Main tube of a 330 kg pipe crawler; five a year. X runs from mid-length to the rear, angles from the top toward −Y, which is to the left seen from the rear.
- Joins end flanges whose inner faces are at X ±484; their pilots are cut to suit.
- Carries welded rings of 468.2 mm bore outside; cables inside reach radius 200.
- Holds two welded-in bulkheads, 455.8 mm across, with inner faces at X ±285.
- Takes welded-in pads (length × width, mm):
  - 90 × 112 at X ±374, every 60° from 0°
  - 100 × 98 at X 137 and 136 × 50 at X −23, both at 60°, 180°, 300°
  - 119 × 94 at X −38, at 0°, 120°, 240°
  - 68 × 74 at X 134, 120°
  - 156 × 134 at X 111, 0°
- Holds push-in cable ties (4.2 mm, 2 deep), repeated every 120°: X 67 at 41°, 61°, 78°, 102°, 119°, 139°; X −6 and 166 at 99°, 143°; X 18 and 166 at 81°; X 18 and −48 at 37°. None is needed at X 67, 359°, where the 156 × 134 pad lies.
- Watertight once welded; tow pull 4 kN.

Twenty-three windows in a tube are easiest to cut before it is a tube. I laser cut 5052-H32 sheet flat, roll it and weld one long seam. 5052 rolls and welds well, and keeps the mass down. The seam can lie at 270°, where it crosses no window.

The outside is 468 mm, which leaves the rings 0.1 mm all round. The wall is 6 mm, so the bore radius is 228 mm, which leaves the bulkheads 0.1 mm all round and clears the cables. Towing does not set the wall. Between the six windows at one end about 4,570 mm² remains, so 4 kN gives under 1 MPa even before the pads are welded in.

Each window is 0.1 mm larger than its pad at both ends and, at the bore, on both sides that run along X, and has 5 mm corners. The sides along X are radial once the sheet is rolled, so there the gap opens to between 0.8 and 1.9 mm at the outside, and the weld must fill it. Of the pattern's 42 tie holes, the one at X 67, 359° falls in the window of the 156 × 134 pad, so 41 are left. They are blind. With the drill's point they still leave 2.7 mm of wall, so none needs sealing. At X 67, 342° a hole would lie only 1.5 mm from that same window, where the pad's weld would fill it. I put it at 340°, which leaves 9.7 mm. That is 8 mm from the brief's place, but along the row of ties at X 67, so a cable tied there keeps its line. I ask the lead engineer to agree to it.

The model, in CadQuery:

```python
"""Shell."""

from math import asin, degrees, radians, tan
import cadquery as cq

SHELL_R = 234
SHELL_T = 6  # wall
BODY_END = 500  # outer face of each flange
WELD_GAP = 0.1  # bulkheads, band, collar and pads are dressed to the rolled shell before they are tacked
SHELL_IN = SHELL_R - SHELL_T
FLANGE_T = 16
SHELL_END = BODY_END - FLANGE_T
TIE_SEAT = (4.2, 2)  # diameter, depth
CORNER = 5
TIE_HOLES = [(67, a) for a in (41, 61, 78, 102, 119, 139)] + [(x, a) for x in (-6, 166) for a in (99, 143)] + [(18, 81), (166, 81), (18, 37), (-48, 37)]  # x, angle
MOVED_TIES = {(67, 342): 340}  # clear of the box pad's weld
SEAT = (90, 112)  # length, width; the pads likewise
ODO_PAD = (100, 98)
NODE_PAD = (136, 50)
FEED_PAD = (119, 94)
JUNCTION_PAD = (68, 74)
BOX_PAD = (156, 134)
BULKHEAD_X = 285
ARMS = 6
PIVOT_X = 374
RING_X = (-254, -154)  # where the two rings of probe fingers stand, outside the tube
THIRDS = (60, 180, 300)  # odometers and concentrators
ODO_X = 151
ODO_BASE_X = (-63, 35)
ODO_MID = sum(ODO_BASE_X) / 2
NODE_X = -23  # the concentrators' middle
FEED_X = -38
JUNCTION_X = 134
JUNCTION_ANGLE = 120
BOX_X = 111


def round_body(angle, x, r):
    """A place on the body whose z points outward."""
    return cq.Location((0, 0, 0), (1, 0, 0), angle) * cq.Location((x, 0, r))


def sector(x, r, angles, corner):
    """A piece of a tube about X, between two stations, two radii and two angles."""
    return (
        cq.Workplane("XZ")
        .moveTo(sum(x) / 2, sum(r) / 2)
        .rect(x[1] - x[0], r[1] - r[0])
        .revolve(angles[1] - angles[0], (0, 0), (1, 0))
        .edges("%LINE and (not |X)")
        .fillet(corner)
        .rotate((0, 0, 0), (1, 0, 0), angles[0])
    )


def drilled_hole(d, depth):
    return (
        cq.Workplane("XZ")
        .polyline([(0, 0), (d / 2, 0), (d / 2, -depth), (0, -depth - d / 2 * tan(radians(31)))])
        .close()
        .revolve(360, (0, 0), (0, 1))
    )


WINDOWS = ([(end * PIVOT_X, 60 * k, SEAT) for end in (-1, 1) for k in range(ARMS)] + [(ODO_X + ODO_MID, a, ODO_PAD) for a in THIRDS] + [(NODE_X, a, NODE_PAD) for a in THIRDS]
           + [(FEED_X, a - 60, FEED_PAD) for a in THIRDS] + [(JUNCTION_X, JUNCTION_ANGLE, JUNCTION_PAD), (BOX_X, 0, BOX_PAD)])


def window_angle(size):
    return degrees(asin((size[1] / 2 + WELD_GAP) / SHELL_IN))


stations = (-SHELL_END, -BULKHEAD_X, *RING_X, BULKHEAD_X, SHELL_END)  # where the bulkheads and the probe rings stand
windows = [
    sector(
        (x - size[0] / 2 - WELD_GAP, x + size[0] / 2 + WELD_GAP),
        (SHELL_IN - 1, SHELL_R + 1),
        (a - window_angle(size), a + window_angle(size)),
        CORNER,
    ).val()
    for x, a, size in WINDOWS
]
tie_seat = drilled_hole(*TIE_SEAT).val()
tie_seats = [
    tie_seat.moved(round_body(MOVED_TIES.get((x, a + third - 60), a + third - 60), x, SHELL_R))
    for x, a in TIE_HOLES
    for third in THIRDS
]
wall = (
    cq.Workplane("XY")
    .polyline([(x, SHELL_IN) for x in stations] + [(x, SHELL_R) for x in stations[::-1]])
    .close()
)
shell = wall.revolve(360, (0, 0), (1, 0), clean=False)

result = cq.Workplane(obj=shell.val().cut(*windows, *tie_seats))
```
